A wind alternator hangs from its nacelle by this cap alone, so it passes on 500 N m of bending in a rare gust, with 3.3 kN radially and 700 N of outward thrust from the rear bearing. From the joint face with the housing, outward positive, that bearing (62 mm outside, 16 wide, inner ring 40 mm across) lies from -13.5 to +2.5 mm, and the stator's laced end turns, 121 mm outside and 93 mm inside at their tip, narrowing to 84 mm deeper in, reach out to -10.2 mm; the housing is 160 mm across and has a 126 mm bore sealed by an O-ring 120 x 2 and eight M6 holes on a 140 mm circle for M6 x 20 socket screws, while the flat nacelle plate has four M8 bolts on a 100 mm circle and openings midway between them, at 47 mm radius, for an M16 x 1.5 cable gland and, a quarter turn away, an M5 earth screw whose head and lug stack up to 7.8 mm. It works outdoors at IP55, and the yearly need is 3,000.

The shape is a ribbed plate with many bosses, so I die-cast it in A380 and machine only the fits, faces and threads.

The bearing pocket is blind, so no shaft seal is needed here. Its shoulder takes the thrust on the outer ring, and a 50 mm relief clears the inner ring.

Four pads stand 12 mm high for the nacelle bolts. They clear the M6 heads, which stand 5 mm out, and the earth screw, which ends at 11.8 mm on its 4 mm pad. The worst bolt pulls 500,000 × 50/5,000 = 5 kN, so the M8 threads are 14 mm deep. They run into bosses on the inside and stay blind, which keeps water out. Four webs run from the bearing hub behind these bolts.

The M6 screws sit on 1 mm spot faces, leaving 7.5 mm of rim under their heads. The spigot is 125.96 mm with a 123 mm groove floor, which squeezes the O-ring about 24%.

The part in build123d (millimetres):

```python
"""Rear cap. z = 0 is the plate's outer face and z points outward; the joint face with the housing lies at z = -8.5."""

from math import radians, tan
from build123d import *

UP = (Align.CENTER, Align.CENTER, Align.MIN)
BODY_D = 160
SCREWS, SCREW_PCD = 8, 140
REAR_BORE = 126
RIM_T, EDGE_R = 8.5, 1
SCREW_HOLE = 6.6
COUNTERBORE = 12.5
SPOT_FACE = 1  # under the rear screws, whose rim carries the whole machine
WALL = 4
HUB_WALL = 5
CAST_R = 1.5
STOCK, DRAFT, CORE_DRAFT = 0.5, 1.6, 3  # machining stock and die-casting drafts
WEB_T, WEB_DEPTH, RECESS_PCD, RECESS_W, RECESS_ARC = 3, 13, 138, 6, 28
SPIGOT_L, SPIGOT_PLAY, BREAK = 7, 0.04, 0.5
GROOVE_W = 2.8
GROOVE_DEPTH = 1.5
GROOVE_AT = 3.5
MOUNTS, MOUNT_PCD, MOUNT_PAD_D, PAD_H = 4, 100, 16, 12  # bolts to a nacelle plate that is open for the leads
MOUNT_D, MOUNT_DRILL, MOUNT_TAP_L, MOUNT_DRILL_L, MOUNT_BOSS_L = 8, 6.8, 14, 17, 22
GLAND_D, GLAND_PITCH, GLAND_AT, GLAND_PAD_D = 16, 1.5, 47, 24  # EN 60423 M16 x 1.5
EARTH_AT, EARTH_PAD_D, EARTH_PAD_H, EARTH_BOSS_L = 47, 11, 4, 15  # earth terminal
EARTH_D = 5
EARTH_TAP_L = 10.5
EARTH_DRILL = 4.2
EARTH_DRILL_L = 12
REAR_OD = 62
POCKET_PLAY = 0.02
REAR_POCKET = REAR_OD + POCKET_PLAY
REAR_SEAT, REAR_HUB_END, REAR_RELIEF_D = -6, -26, 50  # over the rear cap's face


def lean(height, angle=CORE_DRAFT):
    return height * tan(radians(angle))


def outline(corners, plane=Plane.XZ):
    """A face from corners (u, v) or (u, v, radius); on XZ it is a half section to revolve."""
    with BuildSketch(plane) as sketch:
        with BuildLine():
            Polyline([corner[:2] for corner in corners], close=True)
        make_face()
        for u, v, radius in (corner for corner in corners if len(corner) == 3):
            fillet(sketch.vertices().sort_by_distance((u, v, 0))[0], radius)
    return sketch.sketch


def band(inner_d, outer_d, z, height):
    return outline([(inner_d / 2, z), (outer_d / 2, z), (outer_d / 2, z + height), (inner_d / 2, z + height)])


def tapped_hole(thread_d, thread_l, drill_d, drill_l):
    with BuildPart() as hole:
        revolve(outline([(0, 0), (thread_d / 2, 0), (thread_d / 2, -thread_l), (drill_d / 2, -thread_l),
                         (drill_d / 2, -drill_l), (0, -drill_l - lean(drill_d / 2, 20))]))
    return hole.part


def cap_casting(bore, pocket, hub_end, centre, webs):
    """Plate, rim, spigot, hub and webs as cast. centre ends the half section."""
    back, end = -RIM_T - STOCK, -RIM_T - SPIGOT_L - STOCK
    spigot, inside, hub = bore / 2 + STOCK, bore / 2 - HUB_WALL, pocket / 2 + HUB_WALL
    outer = [(inside - lean(z - end), z) for z in (-WEB_DEPTH, -WALL)]
    inner = [(hub + lean(z - hub_end + STOCK), z) for z in (-WALL, -WEB_DEPTH)]
    with BuildPart() as bays:  # the hollows between the webs
        revolve(outline(outer + inner))
        with BuildSketch(Plane.XY.offset(-WEB_DEPTH)), PolarLocations((hub + inside) / 2, webs, 180 / webs):
            Rectangle(inside - hub + WALL, WEB_T)
        extrude(amount=WEB_DEPTH, taper=-CORE_DRAFT, mode=Mode.SUBTRACT)
        fillet(bays.edges().filter_by_position(Axis.Z, 1 - WEB_DEPTH, 0), CAST_R)
    with BuildPart() as recess:  # cores the rim out between two screws
        with BuildSketch(Plane.XY.offset(back)):
            with BuildLine():
                arc = CenterArc((0, 0), RECESS_PCD / 2, 180 / SCREWS - RECESS_ARC / 2, RECESS_ARC)
            SlotArc(arc, RECESS_W)
        extrude(amount=-back - WALL, taper=2 * CORE_DRAFT)
        fillet(recess.edges().group_by(Axis.Z)[-1], CAST_R)
    with BuildPart() as cap:
        revolve(outline([
            (BODY_D / 2 - lean(-back, DRAFT), 0, EDGE_R), (BODY_D / 2, back),
            (spigot + lean(SPIGOT_L, DRAFT), back, EDGE_R), (spigot, end), (inside, end), outer[0], inner[1],
            (hub, hub_end - STOCK), (pocket / 2 - STOCK / 2, hub_end - STOCK), *centre]))
        add(bays.part, mode=Mode.SUBTRACT)
        with PolarLocations(0, SCREWS):
            add(recess.part, mode=Mode.SUBTRACT)
    return cap.part


def rear_casting():
    # A blind bearing pocket inside; pads for the mounting bolts, the gland and the earth screw outside
    seat = REAR_SEAT - STOCK
    centre = [((REAR_POCKET - STOCK) / 2 - lean(REAR_SEAT - REAR_HUB_END), seat, EDGE_R), (REAR_RELIEF_D / 2, seat),
              (REAR_RELIEF_D / 2 - STOCK, -WALL, EDGE_R), (0, -WALL), (0, 0)]
    mounts, gland, earth = PolarLocations(MOUNT_PCD / 2, MOUNTS, 180 / MOUNTS).locations, [Pos(0, -GLAND_AT)], [Pos(-EARTH_AT, 0)]
    with BuildPart() as cap:
        add(cap_casting(REAR_BORE, REAR_POCKET, REAR_HUB_END, centre, MOUNTS))
        for places, thread, end in ((mounts, MOUNT_D, PAD_H - MOUNT_BOSS_L), (earth, EARTH_D, EARTH_PAD_H - EARTH_BOSS_L)):
            with BuildSketch(Plane.XY.offset(end)), Locations(*places):  # keeps the holes blind
                Circle((thread + WALL) / 2)
            extrude(amount=-end - WALL / 2, taper=-CORE_DRAFT)
        for places, across, height, drill in ((mounts, MOUNT_PAD_D, PAD_H, MOUNT_DRILL), (earth, EARTH_PAD_D, EARTH_PAD_H, EARTH_DRILL),
                                              (gland, GLAND_PAD_D, PAD_H, GLAND_D - GLAND_PITCH)):
            top = height + STOCK
            with BuildSketch(Plane.XY.offset(top)), Locations(*places):
                Circle(across / 2)
            extrude(amount=-top - WALL / 2, taper=-DRAFT)
            fillet(cap.edges(Select.NEW), CAST_R)
            with BuildSketch(Plane.XY.offset(top)), Locations(*places):  # a cored lead for the drill
                Circle(drill / 2 - STOCK)
            extrude(amount=-top - WALL, taper=CORE_DRAFT, mode=Mode.SUBTRACT)
    return cap.part


def machined_cap(casting, bore, pocket, hub_end, centre, sunk):
    """Turns joint face, spigot, O-ring groove and bearing pocket, and sinks the screw holes."""
    spigot, end, clear = (bore - SPIGOT_PLAY) / 2, -RIM_T - SPIGOT_L, hub_end - WALL
    with BuildPart() as cap:
        add(casting)
        revolve(outline([(BODY_D / 2 + BREAK, 2 * BREAK - RIM_T), (BODY_D / 2 - BREAK, -RIM_T),
                         (spigot, -RIM_T), (spigot, end + BREAK), (spigot - BREAK, end),
                         (spigot - 2 * WALL, end), (spigot - 2 * WALL, clear), (BODY_D, clear)]), mode=Mode.SUBTRACT)
        revolve(band(bore - 2 * GROOVE_DEPTH, bore, -RIM_T - GROOVE_AT - GROOVE_W / 2, GROOVE_W), mode=Mode.SUBTRACT)
        revolve(outline([(0, clear), (pocket / 2 + 2 * WALL, clear), (pocket / 2 + 2 * WALL, hub_end),
                         (pocket / 2 + BREAK, hub_end), (pocket / 2, hub_end + BREAK), *centre]), mode=Mode.SUBTRACT)
        with PolarLocations(SCREW_PCD / 2, SCREWS):
            CounterBoreHole(SCREW_HOLE / 2, COUNTERBORE / 2, sunk, RIM_T)
    return cap.part


centre = [(REAR_POCKET / 2, REAR_SEAT), (0, REAR_SEAT)]
hole = tapped_hole(MOUNT_D, MOUNT_TAP_L, MOUNT_DRILL, MOUNT_DRILL_L)
earth_hole = tapped_hole(EARTH_D, EARTH_TAP_L, EARTH_DRILL, EARTH_DRILL_L)
with BuildPart() as cap:
    add(machined_cap(rear_casting(), REAR_BORE, REAR_POCKET, REAR_HUB_END, centre, SPOT_FACE))
    split(bisect_by=Plane.XY.offset(PAD_H), keep=Keep.BOTTOM)
    with Locations((0, 0, PAD_H)), PolarLocations(MOUNT_PCD / 2, MOUNTS, 180 / MOUNTS):
        add(hole, mode=Mode.SUBTRACT)
    with Locations((0, -GLAND_AT, PAD_H)):
        Hole(GLAND_D / 2, PAD_H + RIM_T)
    with Locations((-EARTH_AT, 0, EARTH_PAD_H)):
        Cylinder(COUNTERBORE / 2, WALL, align=UP, mode=Mode.SUBTRACT)
        add(earth_hole, mode=Mode.SUBTRACT)

result = cap.part
```
